This bobbin reels in a 1.5 mm polyethylene cord that pulls 351 N at peak, or 701 N if its twin goes slack; the smaller its drum, the harder the motor can pull, but the cord must not bend round less than eight times its own diameter. It turns freely on a 7.98 mm shaft by a bush 8 x 10 x 6 mm, in an axial space of 14.5 mm plus a share of the 0.5 mm end play of a stack of four bobbins, and is driven at one face by a loose tooth that sweeps radii of 8.8 to 11.4 mm and needs 4.8 mm of depth. At the other face lies a spiral spring, 3.5 mm wide and 8.75 mm in radius, whose 1.9 mm outer eye is held at a radius of 9.5 mm, 270° round from the driven point; half of the twenty made a year wind the other way, and the cord should be renewable in place.

Eight cord diameters give a 12 mm drum. Over a 10 mm bush that leaves 1 mm of wall, so the drum can go no smaller. Turned 7075-T6, which yields at about 500 MPa, bears it: 701 N at 6.8 mm is 4.8 N m, and the wall's shear is 4,770 ÷ (2π × 5.5² × 1) = 25 MPa. The cord's squeeze is far harder on it: under close turns the wall alone would take 701 ÷ (1.5 × 1) = 467 MPa of hoop compression, or 234 MPa at 351 N. That leaves little in hand when the twin is slack, though webs and bush take a share.

Driving recess and spring pocket need more width than the drum, so the body is waisted between them. The drum is 4.4 mm wide between 28 mm rims, with 0.8 mm webs to either side and 0.75 mm fillets that match the cord.

The recess is 4.8 mm deep, with one lug reaching in to a radius of 10.2 mm. The tooth meets 1.2 mm of it. With the whole 4.8 N m on one bobbin, the contact pressure is about 80 MPa.

The spring's eye sits in a 2 mm notch whose mouth is only 1.5 mm, so it can't pull out. The cord's knot lies in a 4.2 mm seat, open at the rim for renewal. From there a 1.6 mm hole leads to the drum, where the loaded cord turns square and a sharp edge would cut it; so both holes are rounded to 0.4 mm on the drum's side, half the web's thickness. Notch and seat are each made twice, mirrored about the lug, so one part winds either way.

CAD program (CadQuery, mm):

```python
"""Heel bobbin."""

import math
import cadquery as cq

CORD = 1.5  # polyethylene braid, 140 kg
EDGE = 0.3  # broken edges and lead-ins
BOBBIN_W = 14.5
BOBBIN_D = 28
BOBBIN_BUSH = (8, 10, 6)  # a plain bearing, which bears the driving tooth's side force and tilt
DOG_T = 3.5
DOG_PLAY = 0.1
IDLER_T = 1
RECESS_D, LUG_BORE, LUG_ANGLE, LUG_CORNER = 25, 20.4, 12, 1.05
RECESS_H = DOG_T + IDLER_T + 3 * DOG_PLAY
HEEL_SLACK = 270  # degrees from the lug round to the spring's eye
POCKET_Z = RECESS_H + BOBBIN_BUSH[2]
POCKET_D, NOTCH_D, NOTCH_R = 17.7, 2, 9.5  # the notch is a keyhole, with a mouth 0.4 narrower than the spring's eye
CORD_HOLE = 1.6
HOLE_ROUND = 0.4  # on the drum's side, where the loaded cord turns square
KNOT_SEAT = 4.2
HEEL_DRUM_D, HEEL_WEB = 8 * CORD, 0.8
HEEL_DRUM_Z = (RECESS_H + HEEL_WEB, POCKET_Z - HEEL_WEB)
KNOT_R = 11.8
KNOT_ANGLE = 120


def sin(degrees):
    return math.sin(math.radians(degrees))


def cos(degrees):
    return math.cos(math.radians(degrees))


def polar(radius, degrees):
    return (radius * cos(degrees), radius * sin(degrees))


def turned(points):
    """A body of revolution about z, from its outline of (radius, z)."""
    return cq.Workplane("XZ").polyline(points).close().revolve(360, (0, 0), (0, 1))


def wedge(angle, height):
    """A sector about +x."""
    points = [(0, 0), *[polar(BOBBIN_D, side * angle / 2) for side in (-1, 1)]]
    return cq.Workplane("XY").polyline(points).close().extrude(height)


def recess(d, height):
    """The room that the loose tooth and its drive sweep, round the lug at +x."""
    return (
        cq.Workplane("XY")
        .circle(d / 2)
        .extrude(height)
        .cut(wedge(LUG_ANGLE, height))
        .edges("|Z")
        .edges(">X")
        .fillet(LUG_CORNER)
        .union(cq.Workplane("XY").circle(LUG_BORE / 2).extrude(height))
    )


HEEL_NOTCHES = [polar(NOTCH_R, hand * HEEL_SLACK) for hand in (-1, 1)]  # a notch and a knot's seat for each way of winding


def knot_seats():
    """Open toward the rim, so that a cord is renewed with the bobbin on its shaft."""
    return (
        cq.Workplane("XY", origin=(0, 0, POCKET_Z))
        .polarArray(BOBBIN_D / 2, -KNOT_ANGLE, 2 * KNOT_ANGLE, 2)
        .slot2D(BOBBIN_D - 2 * KNOT_R + KNOT_SEAT, KNOT_SEAT)
        .extrude(BOBBIN_W)
    )


seat, drum, rim, (low, high) = BOBBIN_BUSH[1] / 2, HEEL_DRUM_D / 2, BOBBIN_D / 2, HEEL_DRUM_Z
bobbin = (
    turned([(seat, 0), (rim, 0), (rim, low), (drum, low), (drum, high), (rim, high), (rim, BOBBIN_W), (POCKET_D / 2, BOBBIN_W), (POCKET_D / 2, POCKET_Z), (seat + EDGE, POCKET_Z), (seat, POCKET_Z - EDGE)])
    .edges("%CIRCLE")
    .filter(lambda e: abs(e.radius() - drum) < 0.01)
    .fillet(CORD / 2)
    .cut(recess(RECESS_D, RECESS_H))
)

# for the spring's eye
notches = cq.Workplane("XY", origin=(0, 0, POCKET_Z)).pushPoints(HEEL_NOTCHES).circle(NOTCH_D / 2).extrude(BOBBIN_W)
bobbin = bobbin.cut(notches).cut(knot_seats())

# the cord passes the web to the drum
cord_holes = (
    cq.Workplane("XY", origin=(0, 0, POCKET_Z))
    .polarArray(KNOT_R, -KNOT_ANGLE, 2 * KNOT_ANGLE, 2)
    .circle(CORD_HOLE / 2)
    .extrude(-HEEL_WEB)
)
bobbin = (
    bobbin.cut(cord_holes)
    .edges("%CIRCLE")
    .filter(lambda e: abs(e.radius() - CORD_HOLE / 2) < 0.01)
    .edges("<Z")
    .fillet(HOLE_ROUND)
)

result = bobbin
```
